- Lid of a mower's rear electrics box, and its control panel. Light weight matters: it sits high up at the rear of a machine for steep banks.
- Datum: the box's upper front corner, y to the rear, z up, x from the middle.
- Outer faces: roof at z = 0 back to y = 71, a 39 degree slope to (195, −100), then straight down to z = −238.
- Seat: 4 mm inside these faces, with a 3 mm foam seal that is squeezed to 2 mm.
- M5 nuts in the seat: x = ±278, at 22 and 136 mm down the slope; x = 0 and ±278 on the rear face at z = −219.
- End walls: inner faces at x = ±293.
- Hood in front: level with the roof, ends at y = −0.5.
- To carry: stop button, key switch and antenna (22 mm studs), and a snap-in voltmeter (46 × 27 mm opening).
- Rain. 400 a year.

One sheet makes roof, slope and rear face, so no joint between them lies in the rain. I use aluminium 5052-H32, 2 mm thick. It weighs about 1.1 kg, where the same sheet in steel would weigh 3.3. This alloy takes the two folds at an inside radius of 3 mm.

With 2 mm of sheet on 2 mm of squeezed foam, the slope and the rear face land on the given faces. The lid is 584 mm wide, which leaves 1 mm to each end wall. Its lower edge stops 2 mm short of the box's.

Seven 5.5 mm holes match the nuts. None is near the roof's front edge, so there the seal depends on the stiffness of the folded sheet. Folded to just 39 degrees at the ridge, it could stand open: the foam has 1 mm of squeeze, and lies 56 mm in front of the ridge, where a fold that is 1 degree open lifts the roof by 56 × tan 1° = 1.0 mm. So I fold the ridge to 41 degrees, and even a fold that is 1 degree open springs the roof down onto the foam. On the loose lid the roof's front edge hangs 70.5 × tan 2° = 2.5 mm low. As the screws are tightened, the foam bends it back up toward the hood's level; what step is left depends on the foam's firmness, but stays under the 2 mm between sheet and seat.

The controls sit in one row, 85 mm down the slope, where they face a person standing behind. The stop button is in the middle, with the voltmeter on one side and key and antenna on the other. Their round holes are 22.3 mm. The voltmeter snaps in without a seal, and rain could creep in round its rim, so the rim is bedded in silicone sealant when the meter is fitted. The sealant is a neutral-cure one, which gives off no acid to attack aluminium or contacts. Laser cutting makes every opening before folding, and powder coat follows.

CAD program (OpenSCAD, mm):

```openscad
// Box lid. Roof, slope and rear face in one sheet, which laps over the seat all round.
//
// The brief's datum lies at y = 325, z = 450 here. In the side view, u is y and w is z.

$fn = 96;
EPS = 0.01;

SIDES = [1, -1];  // left, right
SHEET = 2;
CLEAR_5 = 5.5;  // clearance holes
BOX_HALF = 293;
BOX_FRONT = 325;
BOX_REAR = 520;
BOX_TOP = 450;
BOX_RIDGE = 396;
BOX_KNEE = 212;
LID_SLOPE = 39;
LID_BEND = 3;
RIDGE_SPRING = 2;  // degrees by which the ridge is folded further; drawn loose, before the foam bends the roof back up
BOX_EAVE = BOX_TOP - (BOX_REAR - BOX_RIDGE) * tan(LID_SLOPE);
LEDGE = 30;
LEDGE_X = BOX_HALF - LEDGE / 2;
LID_SCREW_DOWN = [22, 136];
LID_LOW_SCREW = BOX_KNEE + 19;
STOP_X = 0;
KEY_X = -130;
METER_X = 120;
ANTENNA_X = -215;
PANEL_DOWN = 85;
PANEL_HOLE = 22.3;
METER_HOLE = [46, 27];

function polar(r, angle, centre = [0, 0]) = centre + r * [cos(angle), sin(angle)];

function reversed(points) = [for (i = [len(points) - 1 : -1 : 0]) points[i]];

// Arc of a left-hand bend between two headings, so far inside the sheet's outer face.
function bend(corner, before, after, sunk) =
    let (
        radius = LID_BEND + SHEET,
        turn = after - before,
        centre = polar(radius / cos(turn / 2), before + turn / 2 + 90, corner),
        steps = ceil($fn * turn / 360)
    )
    [for (i = [0 : steps]) polar(radius - sunk, before - 90 + turn * i / steps, centre)];

// Up the rear face, over the slope and along the roof to the front, so far inside the lid's outer face.
function lid_line(sunk) =
    let (
        front = BOX_FRONT + 0.5,
        slope = 180 - LID_SLOPE,
        roof = 180 + RIDGE_SPRING
    )
    [
        [BOX_REAR - sunk, BOX_KNEE + 2],
        each bend([BOX_REAR, BOX_EAVE], 90, slope, sunk),
        each bend([BOX_RIDGE, BOX_TOP], slope, roof, sunk),
        polar(sunk, roof + 90, [front, BOX_TOP - (BOX_RIDGE - front) * tan(RIDGE_SPRING)])
    ];

// Cuts a flat shape through the sheet, whose outer face is at z = 0.
module through_sheet() {
    translate([0, 0, -SHEET - EPS])
        linear_extrude(height = SHEET + 2 * EPS)
            children();
}

// x is across the lid, y is down the slope.
module lid_slope_face() {
    translate([0, BOX_RIDGE, BOX_TOP])
        rotate([-LID_SLOPE, 0, 0])
            children();
}

module lid_rear_face() {
    translate([0, BOX_REAR, LID_LOW_SCREW])
        rotate([-90, 0, 0])
            children();
}

difference() {
    rotate([90, 0, 90])
        linear_extrude(height = 2 * (BOX_HALF - 1), center = true)
            polygon(concat(lid_line(0), reversed(lid_line(SHEET))));

    lid_slope_face() through_sheet() {
        for (s = SIDES, down = LID_SCREW_DOWN)
            translate([s * LEDGE_X, down])
                circle(d = CLEAR_5);
        for (x = [STOP_X, KEY_X, ANTENNA_X])
            translate([x, PANEL_DOWN])
                circle(d = PANEL_HOLE);  // IEC 60947-5-1
        translate([METER_X, PANEL_DOWN])
            square(METER_HOLE, center = true);  // the voltmeter's rim is bedded in sealant
    }

    lid_rear_face() through_sheet()
        for (k = [1, 0, -1])
            translate([k * LEDGE_X, 0])
                circle(d = CLEAR_5);
}
```
